A cleaning robot collects its dirt in a box that the user lifts out and rinses. Origin at the robot's centre on the floor, x to the left, y to the rear, z up, in mm.

- Well: x = ±66.9, y = -40.6 to 48.9, seats at z = 13.5. Stops bear on the box at y = -15.
- Dirt rises from a throat 68 x 10, y = -33 to -23, ending at z = 29. Its housing, 73 wide, reaches back to y = -20 below that. A 3 mm gasket goes between. Inside the box a rubber flap 70 x 17, glued down along its front edge, keeps the dirt in; it needs 3 mm of floor to lie on at each end of the inlet.
- Air leaves at the rear through a port 56 x 7, centred on x = 25, z = 39.9, against a 3 mm gasket on a face at y = 50.
- Filter frame 122.6 x 30 x 12 with a 2 mm gasket, and a key at its front, upper left. It must go in one way only.
- Lid at z = 46.9 on a 2 mm gasket; its two hooks catch at z = 34, y = 4.5. The same gasket seals the filter's top, so the lid must go on one way only. One of its tabs, 10 wide, hangs outside the rear wall at x = -20, down to z = 42.4.
- Gaskets want a squeeze of a quarter to a third.
- At least 0.15 l, visible from outside; 30,000 a year.

Users should see how full it is, so the box is clear ABS with 2 mm walls, from a polished mould.

The throat's housing forces a step. The front floor lies at z = 31.2, over the throat, and the rest drops to 13.5. Dirt enters on the high shelf and collects in the deep part. Ahead of the filter that holds about 155 + 37 = 192 ml.

Outer faces follow from the gaskets. The step leaves 2.2 mm for the inlet's 3 mm gasket, and the rear wall about 2.1 mm for the outlet's. The bottom edges are rounded by 2 mm, so the box slides in past the outlet gasket without peeling it off.

Upright guides hold the filter by its ends. They stand about 13.3 mm apart at the foot but, with the draft they need to leave the mould, 13.9 mm at the top. A frame 12 mm thick throughout makes 14 mm with its gasket, which would be squeezed at the top by only about 0.1 mm, or 6%, where a quarter is wanted, so dust could slip past the filter there. The frame's designer is therefore asked to thicken it at its front face, from 12 mm at its foot to 12.5 mm at its top, before the moulds are made. Filter and gasket then fit the frame as before, and the gasket has about 0.6 mm of squeeze, or 30%, all the way up. The guides are drawn for that frame. One guide is cut short for the filter's key; the other three block it. Pads on both sides, about 1 mm proud, give the lid's hooks an edge at z = 34. Only the outlet needs a slide in the mould.

The model, in CadQuery:

```python
"""Bin."""

import cadquery as cq

DRAFT = 1
LOW_DRAFT = 0.6
INNER_WALL = 2
THIN_CORNER = 0.8
MOUTH = (67.5, 11.6)
THROAT_Y = (-33, -23)
BIN_W, BIN_Y, BIN_Z, BIN_STEP, BIN_R = 128, (-39, 48), (13.5, 45.6), (-15, 31.2), 5
BIN_CATCH_Z = 34
FILTER = (122.6, 30, 12)  # thickness at the foot; 12.5 is asked for at the frame's top, as the guides' draft parts them
FILTER_Y = 28.5
OUTLET = (56, 7)
OUTLET_Z = 39.9
LID_KEY_X = 20
LID_KEY = (10, 1.2)
FILTER_KEY = 6
FAN = (25, 88)


def level(z):
    return cq.Workplane("XY", origin=(0, 0, z))


def rectangle(w, h, r):
    return cq.Sketch().rect(w, h).vertices().fillet(r)


BIN_MIDDLE, BIN_L = sum(BIN_Y) / 2, BIN_Y[1] - BIN_Y[0]


def bin_body(inset):
    body = (
        cq.Workplane("XY", origin=(0, BIN_MIDDLE, BIN_Z[1]))
        .placeSketch(rectangle(BIN_W - 2 * inset, BIN_L - 2 * inset, BIN_R - inset))
        .extrude(BIN_Z[0] + inset - BIN_Z[1], taper=DRAFT)
    )
    step = (
        cq.Workplane("XY", origin=(0, BIN_STEP[0] + inset - 20, BIN_Z[0]))
        .rect(BIN_W + 10, 40)
        .extrude(BIN_STEP[1] + inset - BIN_Z[0], taper=DRAFT)
        .faces(">Z")
        .edges()
        .fillet(THIN_CORNER + inset)
    )
    return body.cut(step)


floor = BIN_Z[0] + INNER_WALL
room = bin_body(INNER_WALL).edges("not >Z").fillet(THIN_CORNER)

dust_bin = bin_body(0).edges("<Z").fillet(INNER_WALL)  # it slides in past the outlet gasket
catches = (
    level(BIN_Z[1])
    .pushPoints([(s * BIN_W / 2, BIN_MIDDLE) for s in (1, -1)])
    .rect(1.9, 16)
    .extrude(BIN_CATCH_Z - BIN_Z[1], taper=LOW_DRAFT)
)
# A lid that is turned round lands on this key with one of its tabs
lid_key = (
    cq.Workplane("YZ", origin=(LID_KEY_X, BIN_Y[0], 0))
    .polyline([(0.5, BIN_Z[1]), (-LID_KEY[1], BIN_Z[1]), (0.05 - LID_KEY[1], BIN_Z[1] - 1.5), (0.5, BIN_Z[1] - 3)])
    .close()
    .extrude(LID_KEY[0] / 2, both=True)
)
dust_bin = dust_bin.union(catches).union(lid_key).cut(room)

# Guides and sills of the filter; only the front left guide is short, for the filter's key
guides = (FILTER_Y - 1.05, FILTER_Y + FILTER[2] + 2.2)
keyed, *plain = [(s * (BIN_W / 2 - 3.5), y) for y in guides for s in (1, -1)]
short_guide = (
    level(floor - 0.5)
    .pushPoints([keyed])
    .rect(4.2, 1.9)
    .extrude(BIN_Z[1] - FILTER_KEY - 0.3 - (floor - 0.5), taper=0.5)
)
long_guides = (
    level(floor - 0.5)
    .pushPoints(plain)
    .rect(4.2, 1.9)
    .extrude(BIN_Z[1] - (floor - 0.5), taper=0.5)
)
sills = (
    level(floor - 0.5)
    .pushPoints([(0, y) for y in guides])
    .rect(BIN_W - 8, 1.8)
    .extrude(2.4 + 0.5)
)
dust_bin = dust_bin.union(short_guide).union(long_guides).union(sills)

throat = (
    cq.Workplane("XY", origin=(0, sum(THROAT_Y) / 2, BIN_STEP[1]))
    .placeSketch(rectangle(MOUTH[0] - 3.5, THROAT_Y[1] - THROAT_Y[0], 1))
    .extrude(INNER_WALL)
)
outlet = (
    cq.Workplane("XZ", origin=(FAN[0], BIN_Y[1] + 1, OUTLET_Z))
    .placeSketch(rectangle(*OUTLET, 2))
    .extrude(3.5)
)

result = dust_bin.cut(throat).cut(outlet)
```
